This lid on a cat toy's turntable guides the lure's slider and holds its gears. Datum: turning axis, lid's underside; mm.

- Four posts, tapering to 5.8 mm across at their tops (z = 0), radius 66, at -62°, 15°, 135°, 200°, piloted for 2.6 screws.
- Slider on top: 22 wide, along x = -18. Its 7 mm pivot passes through, y = -12 to 60.
- Axle (41.7, -21.6): 4 mm bushes, flanges seated at z = 6.2 and 21.4; 10 mm pinion below.
- Fixed 2 mm pin (27.6, -35.8), top z = 9.1; 33 mm wheel up to z = 5.8.
- Motor (48.5, 3.5): can 20.1 x 15.1, flats facing x, front z = 20.6; 8 mm pulley above.
- Hood at z = 6.9: screws (-32.2, -48), (-32.2, 30), (-3.8, -48), (-3.8, -22); 2.5 mm hole (-3.8, -35). Levered up with 26 N.
- Sensor board at z = 4: 2.1 mm holes (8.3, -7), (8.3, 51); screw (16.9, 26).
- Leads rise near (29.5, 7).
- 100,000 a year.

So many parts must line up that I put these seats in one ABS moulding. It is a 1.8 mm plate with a raised rim for stiffness.

Two low ribs guide the slider with 0.15 mm of play a side, and a slot 8 mm wide clears its pivot. Posts carry the hood, with a peg to place it, so its screws take the 26 N straight into the lid.

Over the gears the plate rises into a hump with 1.5 mm walls. A blind socket there holds the pin's top. A tower keeps both bushes on one axis, in 3.92 mm seats that grip them. A cap closes over the motor, with an 8.6 mm hole for the pulley, so the belt goes on from above.

Underneath, a collar fits round the post at 15° and a fork straddles the one at 200°. They fix place and angle without fighting each other. Everything draws up or down, so the mould needs no slides.

The part in FreeCAD (millimetres):

```python
"""Turret cover: the lid. Its underside lies at z = 47.2 here, which is z = 0 in the brief."""

import math
import FreeCAD as App
import Part
from FreeCAD import Vector

INNER_WALL = 1.8  # mouldings inside
RIB = 1.4
DRAFT = 0.6  # degrees, on ribs, bosses and bores
PILOT_D, CLEAR_D, BOSS_D = 2.1, 2.9, 6.0
BOARD_T = 1.6
MOTOR_D = 20.1
MOTOR_FLATS = 15.1
MOTOR_L = 25
BOARD_PEG_D = 2.0
BUSH_D = 4.0
BUSH_L = 2.0
BUSH_FLANGE_T = 0.5
BUSH_SEAT = 3.92
END_PLAY = 0.2
BELT_SPAN = 26
SMALL_PULLEY_D = 6.0
PULLEY_T, LARGE_HUB_L, BELT_OFFSET = 3.6, 3.0, 6.3  # belt plane from the motor's front
MODULE = 0.8
PINION_TEETH = 10
WHEEL_TEETH = 40
CRANK_TEETH = 108
GEAR_HUB_D = 5.0
TURRET_R, COVER_Z, COVER_RIM_H = 72.5, 47.2, 2
COVER_TOP = COVER_Z + INNER_WALL
COVER_WINDOWS, COVER_WINDOW_D = [(-51, 10), (41, 36)], 28
COVER_SCREW_R, COVER_SCREW_ANGLES = 66, (-62, 15, 135, 200)
LANE_X = -18
CRANK_Y, CRANK_R, ROD_L = -48, 36, 72
STROKE = 2 * CRANK_R
SHOULDER_D = 7.0
SECOND_AXLE_ANGLE, FIRST_AXLE_ANGLE, SLIDE_MOTOR_ANGLE = 15, 45, 75
GEAR_PIN_Z, GEAR_PIN_L, GEAR_PIN_SEAT, HUMP_Z = 36.3, 20, 2.04, 53.4  # ISO 2338 pin 2 x 20, shut in between two blind seats
MOTOR_SEAT_Z = 42.8
MOTOR_PLAY = 0.15
CAP_WALL = 1.5
MOTOR_FRONT_Z = MOTOR_SEAT_Z + MOTOR_L
SLIDE_BELT_Z = MOTOR_FRONT_Z + BELT_OFFSET
PULLEY_BUSH_Z = SLIDE_BELT_Z - PULLEY_T / 2 - LARGE_HUB_L - END_PLAY - BUSH_FLANGE_T
LEAD_WINDOW_AT = (29.5, 7)
LEAD_WINDOW = (10, 22)
SLIDER_W = 22
SLIDER_PLAY = 0.15
RUNNER_H = 4.8
ARM_Y = -2
VANE_X = 26.3
PIN_Y = CRANK_Y - CRANK_R + ROD_L  # the slider's pin with the lure out
SLIDER_Z, CHANNEL_L = COVER_TOP + 0.05, 122
TURRET_BOARD_AT, TURRET_BOARD_Z = (LANE_X + VANE_X, PIN_Y + ARM_Y + CRANK_R), 51.2
TURRET_SCREW_AT = (8.6, 4)
TURRET_PEGS = [(0, -29), (0, 29)]
HOOD_WALL = 1.2
LEDGE_Z = SLIDER_Z + RUNNER_H + 0.25  # the ledges keep the slider down
HOOD_SCREW_X, HOOD_SCREW_YS, HOOD_PEG_Y = 14.2, [(-1, -48), (-1, 30), (1, -48), (1, -22)], -35  # side, y
PEG_D = 2.4


def polar(r, angle, origin=(0, 0)):
    return origin[0] + r * math.cos(math.radians(angle)), origin[1] + r * math.sin(math.radians(angle))


def tan(angle):
    return math.tan(math.radians(angle))


CRANK_AT = (LANE_X, CRANK_Y)
SECOND_AXLE_AT = polar(MODULE * (CRANK_TEETH + PINION_TEETH) / 2, SECOND_AXLE_ANGLE, CRANK_AT)
FIRST_AXLE_AT = polar(MODULE * (WHEEL_TEETH + PINION_TEETH) / 2, FIRST_AXLE_ANGLE, SECOND_AXLE_AT)
SLIDE_MOTOR_AT = polar(BELT_SPAN, SLIDE_MOTOR_ANGLE, FIRST_AXLE_AT)
GEAR_ROOMS = [(SECOND_AXLE_AT, MODULE * WHEEL_TEETH + 3.6), (FIRST_AXLE_AT, MODULE * PINION_TEETH + 4.6)]
COVER_SCREWS = [polar(COVER_SCREW_R, a) for a in COVER_SCREW_ANGLES]
HOOD_SCREWS = [(LANE_X + side * HOOD_SCREW_X, y) for side, y in HOOD_SCREW_YS]
HOOD_PEG_AT = (LANE_X + HOOD_SCREW_X, HOOD_PEG_Y)


def boss(at, d, root, tip, draft=DRAFT):
    """A round feature along z, d across at its root and drafted toward its tip."""
    height = abs(tip - root)
    return Part.makeCone(d / 2, d / 2 - height * tan(draft), height,
                         Vector(at[0], at[1], root), Vector(0, 0, math.copysign(1, tip - root)))


def plain(at, d, z0, z1):
    """A pin, a pin hole or a low round step, without draft."""
    return Part.makeCylinder(d / 2, abs(z1 - z0), Vector(at[0], at[1], min(z0, z1)))


def block(at, length, width, z0, z1):
    """A low pad or a window, without draft."""
    corner = Vector(at[0] - length / 2, at[1] - width / 2, min(z0, z1))
    return Part.makeBox(length, width, abs(z1 - z0), corner)


def ring(at, outer, inner, root, tip):
    """A drafted round wall, as a solid of its own."""
    return boss(at, outer, root, tip).cut(boss(at, inner + 2 * abs(tip - root) * tan(DRAFT), tip, root))


def lead_in(at, d, z, way):
    """Chamfer at the mouth of a bore; way is +1 if the mouth looks up."""
    return boss(at, d + 0.6, z, z - 0.4 * way, 45)


def pilot(at, mouth, end, d=PILOT_D):
    """The drafted hole that a tapping screw cuts into, eased at its mouth."""
    return [boss(at, d, mouth, end), lead_in(at, d, mouth, math.copysign(1, mouth - end))]


def peg(at, d, root, tip):
    """A pin with a chamfered end."""
    way = math.copysign(0.3, tip - root)
    return [plain(at, d, root, tip - way), boss(at, d, tip - way, tip, 45)]


def motor_can(grow, root, tip, draft=DRAFT):
    """The slide motor's can with its two flats, grown at its root and drafted toward its tip."""
    flat = MOTOR_FLATS / 2 + grow
    flat_tip = flat - (tip - root) * tan(draft)
    profile = Part.makePolygon([
        Vector(-flat, -MOTOR_D, root),
        Vector(flat, -MOTOR_D, root),
        Vector(flat_tip, -MOTOR_D, tip),
        Vector(-flat_tip, -MOTOR_D, tip),
        Vector(-flat, -MOTOR_D, root),
    ])
    flats = Part.Face(profile).extrude(Vector(0, 2 * MOTOR_D, 0))
    can = boss((0, 0), MOTOR_D + 2 * grow, root, tip, draft).common(flats)
    return can.translated(Vector(*SLIDE_MOTOR_AT, 0))


def motor_cap(grow):
    """The room in the cover that takes the slide motor's can, grown by a wall."""
    mouth = MOTOR_PLAY + (MOTOR_FRONT_Z - COVER_Z) * tan(DRAFT)
    return motor_can(mouth + grow, COVER_Z, MOTOR_FRONT_Z + grow)


def slot(at, span, width, z0, z1):
    """A window along y with round ends, span between their centres."""
    x, y, r, h = at[0], at[1], width / 2, span / 2
    outline = Part.Wire([
        Part.LineSegment(Vector(x + r, y - h, z0), Vector(x + r, y + h, z0)).toShape(),
        Part.Arc(Vector(x + r, y + h, z0), Vector(x, y + h + r, z0), Vector(x - r, y + h, z0)).toShape(),
        Part.LineSegment(Vector(x - r, y + h, z0), Vector(x - r, y - h, z0)).toShape(),
        Part.Arc(Vector(x - r, y - h, z0), Vector(x, y - h - r, z0), Vector(x + r, y - h, z0)).toShape(),
    ])
    return Part.Face(outline).extrude(Vector(0, 0, z1 - z0))


rim, pin_top = COVER_TOP + COVER_RIM_H, GEAR_PIN_Z + GEAR_PIN_L + END_PLAY
plate = boss((0, 0), 2 * TURRET_R, COVER_Z, rim, 1.5)
plate = plate.cut(boss((0, 0), 2 * (TURRET_R - RIB), rim, COVER_TOP, 1.5))
adds, cuts = [], []

# Channel for the slider, open at both ends, with the hood's posts and a slot for the rod's pin
for side in (-1, 1):
    wall_x = LANE_X + side * (SLIDER_W + 2 * SLIDER_PLAY + RIB) / 2
    adds.append(block((wall_x, 0), RIB, CHANNEL_L, COVER_TOP, rim))
for at in HOOD_SCREWS:
    adds.append(boss(at, BOSS_D - 0.4, COVER_TOP, LEDGE_Z))
    cuts += pilot(at, LEDGE_Z, COVER_Z)
adds.append(boss(HOOD_PEG_AT, PEG_D + 1.6, COVER_TOP, LEDGE_Z))
adds += peg(HOOD_PEG_AT, PEG_D, LEDGE_Z, LEDGE_Z + HOOD_WALL)
cuts.append(slot((LANE_X, PIN_Y + CRANK_R), STROKE + 0.4, SHOULDER_D + 1, COVER_Z, COVER_TOP))
lead_window = block(LEAD_WINDOW_AT, *LEAD_WINDOW, COVER_Z, COVER_TOP)
cuts.append(lead_window.makeFillet(3, [e for e in lead_window.Edges if e.BoundBox.ZLength > INNER_WALL / 2]))
cuts += [plain(at, COVER_WINDOW_D, COVER_Z, COVER_TOP) for at in COVER_WINDOWS]
cuts += [plain(at, CLEAR_D, COVER_Z, COVER_TOP) for at in COVER_SCREWS]

for x, y in TURRET_PEGS:
    at = (TURRET_BOARD_AT[0] + x, TURRET_BOARD_AT[1] + y)
    adds.append(boss(at, BOARD_PEG_D + 2, COVER_TOP, TURRET_BOARD_Z))
    adds += peg(at, BOARD_PEG_D, TURRET_BOARD_Z, TURRET_BOARD_Z + BOARD_T + 0.5)
at = (TURRET_BOARD_AT[0] + TURRET_SCREW_AT[0], TURRET_BOARD_AT[1] + TURRET_SCREW_AT[1])
adds.append(boss(at, BOSS_D - 0.4, COVER_TOP, TURRET_BOARD_Z))
adds.append(boss(at, BOSS_D - 0.4, COVER_Z, COVER_Z - 4.2))
cuts += pilot(at, TURRET_BOARD_Z, COVER_Z - 3)

# A collar sets the cover on one of the turret's posts, and a fork clocks it on the far one
adds.append(ring(COVER_SCREWS[1], BOSS_D + 2.4, BOSS_D - 0.12, COVER_Z, COVER_Z - 1.5))
for side in (-1, 1):
    prong = block((COVER_SCREW_R, side * (BOSS_D + 1.1) / 2), 5, 1.2, COVER_Z, COVER_Z - 1.5)
    adds.append(prong.rotated(Vector(0, 0, 0), Vector(0, 0, 1), COVER_SCREW_ANGLES[3]))

# Hump over the upper gears, with a socket for the pin and a tower for the axle's bushes
for at, d in GEAR_ROOMS:
    adds.append(boss(at, d + 2 * CAP_WALL, COVER_TOP, HUMP_Z + CAP_WALL))
    cuts.append(boss(at, d, COVER_Z, HUMP_Z))
adds.append(boss(SECOND_AXLE_AT, GEAR_HUB_D, HUMP_Z + CAP_WALL, pin_top + 1.2))
cuts.append(plain(SECOND_AXLE_AT, GEAR_PIN_SEAT, HUMP_Z, pin_top))
cuts.append(boss(SECOND_AXLE_AT, GEAR_PIN_SEAT + 1.2, HUMP_Z, HUMP_Z + 0.9, 40))
adds.append(boss(FIRST_AXLE_AT, BUSH_D + 3.6, HUMP_Z + CAP_WALL, PULLEY_BUSH_Z))
cuts.append(boss(FIRST_AXLE_AT, BUSH_D - 0.6, PULLEY_BUSH_Z, HUMP_Z))
cuts.append(plain(FIRST_AXLE_AT, BUSH_SEAT, HUMP_Z, HUMP_Z + BUSH_L + 0.3))
cuts.append(plain(FIRST_AXLE_AT, BUSH_SEAT, PULLEY_BUSH_Z - BUSH_L - 0.3, PULLEY_BUSH_Z))

# A cap keeps the motor in its cradle; the pulley passes through it, and the belt goes on from above
adds.append(motor_cap(CAP_WALL))
cuts.append(motor_cap(0))
cuts.append(motor_can(1.1, COVER_Z, COVER_Z + 0.9, 45))
cuts.append(plain(SLIDE_MOTOR_AT, SMALL_PULLEY_D + 2.6, MOTOR_FRONT_Z, MOTOR_FRONT_Z + CAP_WALL))

cover = plate.fuse(adds).removeSplitter()
for hole in cuts:
    cover = cover.cut(hole)

result = cover.removeSplitter()
Part.show(result)
```
